Design the left wall of the rear electronics housing of a table speaker. A volume roller lies in the housing's top left corner and passes out through this wall. Measure from the wall's top front outer corner.

- The housing is 224 mm high and 61 mm deep.
- The top and bottom walls are 12 mm thick. Their outer 6 mm ends in a 45 degree mitre; their inner 6 mm runs on to 6 mm from this wall's outer face.
- From 42 mm down, a 12 mm bulkhead closes the front, flush with the front edge, and reaches to 6 mm from the outer face.
- A 6 mm back panel lies flush at the rear, on foam tape squeezed to 1 mm.
- The roller is 44 mm across. Its axis is 14 mm down and 30.5 mm back, and it needs 0.5 mm clear all round.
- Blocks that line the roller's pocket are glued to this wall's inner face. Behind the roller their top is 26 mm down.
- Lifting the speaker by its ends puts 60 N on the wall.
- The outer face is seen. 2,000 a year.

The boards along its edges meet it at half its thickness, so I make it from 12 mm MDF in two levels, routed and painted, with the glue faces left bare.

The outer 6 mm runs the full 224 x 61 mm and is mitred at both ends, so neither end shows. The inner 6 mm is 200 mm long, to fit between the top and bottom walls. It starts 12 mm from the front, for the bulkhead, and stops 7 mm from the rear, for the panel and its tape.

The roller's hole has a radius of 23 mm, which leaves 1 mm all round. With its centre only 14 mm down, it breaks out through the top edge. In front of and behind it, 7.5 mm of the outer layer remains.

In the inner layer only 0.5 mm would stand between the hole and the rear rebate, and that would break off. A 16 mm wide cut clears it away.

CAD program (CadQuery, mm):

```python
"""Housing left. It lies on its outer face with its top toward -x; the origin is at mid-height on the front outer edge."""

import cadquery as cq

DEPTH = 256
HEIGHT = 224
FOOT_H = 5
TOP_Z, MID_Z = FOOT_H + HEIGHT, FOOT_H + HEIGHT / 2
RIM = 6  # the mitred outer half of a wall
WALL = 12
THIN = 6
SLEEVE_D, SHADOW_GAP = 190, 5
HOUSING_Y = SLEEVE_D + SHADOW_GAP
HOUSING_D = DEPTH - HOUSING_Y
GASKET_GAP = 1
ROLLER_Z = 215
POCKET_R = 23
NOTCH_RELIEF = 16
BLOCK_BACK_Z = 203
BACK_REBATE = THIN + GASKET_GAP


def mitred_wall(length, depth, shoulder, front, back):
    """A wall lying on its outer face: the outer half is mitred, the inner half is rebated all round."""
    rim = (
        cq.Workplane("XZ")
        .polyline([
            (-length / 2, 0),
            (length / 2, 0),
            (length / 2 - RIM, RIM),
            (-length / 2 + RIM, RIM),
        ])
        .close()
        .extrude(-depth)
    )
    inner = cq.Workplane("XY", origin=(0, front, RIM)).box(
        length - 2 * shoulder, depth - front - back, WALL - RIM, centered=(True, False, False)
    )
    return rim.union(inner)


HOUSING_SHORT = (HEIGHT, HOUSING_D, WALL, WALL, BACK_REBATE)

pocket = (
    cq.Workplane("XY")
    .center(MID_Z - ROLLER_Z, HOUSING_D / 2)
    .circle(POCKET_R)
    .extrude(WALL)
)

# the back rebate runs into the pocket
notch = (
    cq.Workplane("XY", origin=(-HEIGHT / 2, HOUSING_D - THIN, RIM))
    .slot2D(2 * (TOP_Z - BLOCK_BACK_Z), NOTCH_RELIEF)
    .extrude(WALL)
)

result = mitred_wall(*HOUSING_SHORT).cut(pocket).cut(notch)
```
